- First gear on the motor that turns a floor robot's sweeping roller.
- Heights run from the near face of the wheel that it drives, away from the motor.
- Motor shaft: 2.3 mm, with a flat 0.5 deep from 0 to 6.5. The motor's boss ends 0.3 below 0.
- Driven wheel: acetal, module 0.6, 40 teeth, 20° pressure angle, profile shift -0.3, from 0 to 3.8, on an axis 15 mm away.
- The gearbox cover lies at 8.2.
- 8,000 rpm; up to 18 mN m when hair jams the roller. It must not slip or work its way off the shaft.
- Greased, closed gearbox. It is fitted by hand with a small press.

The axis distance settles the teeth: 0.6 × (40 + 10)/2 = 15, so it has ten. A shift of +0.3 matches the wheel's -0.3 and thickens the roots of so small a gear. In a jam 18 mN m on a 3 mm pitch radius is 6 N at the teeth, which is light for a 3.8 mm face.

It is injection moulded in PA6, which runs well against the acetal wheel. The teeth are 4 mm long, a little more than the wheel's width.

The bore copies the flatted shaft and is 0.06 mm smaller across, so it presses on and the flat takes the torque. A 0.5 mm lead-in starts it straight.

Above the teeth a plain 4.7 mm hub runs up to 7.9. That uses the whole flat for grip and ends 0.3 under the cover. If the press fit ever loosens, the pinion can climb only that far, and the teeth stay in mesh.

The part in build123d (millimetres):

```python
"""Roller pinion."""

from math import acos, cos, degrees, hypot, pi, radians, sin, tan
from build123d import *

def polar(r, angle, at=(0, 0)):
    return (at[0] + r * cos(radians(angle)), at[1] + r * sin(radians(angle)))


SIDES = (1, -1)
DRAFT = 0.6
STAGES, SHIFT, BACKLASH = [(0.6, 10, 40), (0.7, 11, 40), (0.8, 10, 35)], 0.3, 0.06
CASE_H = 10.5
LOW = 2.3
PINION_L = 4


def discs(d, *at):
    with BuildSketch() as s:
        with Locations(*(at or [(0, 0)])):
            Circle(d / 2)
    return s.sketch


def rect(x0, x1, y0, y1, r=0):
    with BuildSketch() as s:
        with Locations(((x0 + x1) / 2, (y0 + y1) / 2)):
            RectangleRounded(abs(x1 - x0), abs(y1 - y0), r) if r else Rectangle(abs(x1 - x0), abs(y1 - y0))
    return s.sketch


def teeth(module, count, shift, gap_behind=False, root_r=0):
    """Involute wheel, 20 degrees, with a tooth on +x or with a gap on -x."""
    alpha = radians(20)
    base, root, tip = (module * v for v in (count / 2 * cos(alpha), count / 2 - 1.25 + shift, count / 2 + 1 + shift))
    half = lambda r: degrees((pi / 2 + 2 * shift * tan(alpha) - BACKLASH / module) / count + tan(alpha) - alpha - tan(t := acos(min(base / r, 1))) + t)
    foot, pitch = max(base, root), 360 / count
    radii = (foot, foot + 0.4 * (tip - foot), tip)
    edges = []
    for k in range(count):
        a = k * pitch + (180 + pitch / 2) * gap_behind
        for side in SIDES:
            edges.append(Edge.make_three_point_arc(*[polar(r, a + side * half(r)) for r in radii]))
            if foot > root:
                edges.append(Edge.make_line(polar(root, a + side * half(foot)), polar(foot, a + side * half(foot))))
        edges.append(Edge.make_line(polar(tip, a - half(tip)), polar(tip, a + half(tip))))
        edges.append(Edge.make_line(polar(root, a + half(foot)), polar(root, a + pitch - half(foot))))
    face = Face(Wire(edges))
    if root_r:
        face = face.fillet_2d(root_r, [v for v in face.vertices() if hypot(v.X, v.Y) < root + 0.01])
    return Sketch([face if face.normal_at().Z > 0 else -face])


def prism(sketch, z0, z1, draft=None, on=Plane.XY):
    """The sketch drawn from z0 to z1 along the plane's normal. Walls over 3 high lean in on the way."""
    draft = DRAFT * (abs(z1 - z0) > 3.01) if draft is None else draft
    way, solids = Vector(0, 0, 1 if z1 > z0 else -1), []
    for face in sketch.faces():
        solid = Solid.extrude(face.moved(Pos(0, 0, z0)), way * abs(z1 - z0))
        if draft:
            walls = [f for f in solid.faces() if abs(f.normal_at().Z) < 0.5]
            solid = solid.draft(walls, Plane((0, 0, z0), z_dir=way), draft)
        solids.append(solid.moved(on.location))
    return Part(solids)


def pad(sketch, z0, z1, draft=None, on=Plane.XY):
    add(prism(sketch, z0, z1, draft, on))


def pocket(sketch, z0, z1, draft=None, on=Plane.XY):
    add(prism(sketch, z0, z1, draft, on), mode=Mode.SUBTRACT)


def lead_in(sketch, mouth, depth):
    """Flares a hole toward its mouth; depth is signed, from the mouth into the hole."""
    pocket(sketch, mouth + depth, mouth, -35)


def d_shaft(d, grow=0):
    """Section of a motor's shaft, whose flat is 0.5 deep."""
    return discs(d + 2 * grow) & rect(-d, d, -d, d / 2 - 0.5 + grow)


ROLLER_SHAFT_D = 2.3
PINION_TOP = CASE_H - LOW - 0.3
shaft = ROLLER_SHAFT_D

with BuildPart() as p:
    pad(teeth(*STAGES[0][:2], SHIFT), 0, PINION_L, 0)
    pad(discs(4.7), PINION_L, PINION_TOP)
    pocket(d_shaft(shaft, -0.03), 0, PINION_TOP, 0)
    lead_in(discs(shaft - 0.06), 0, 0.5)

result = p.part
```
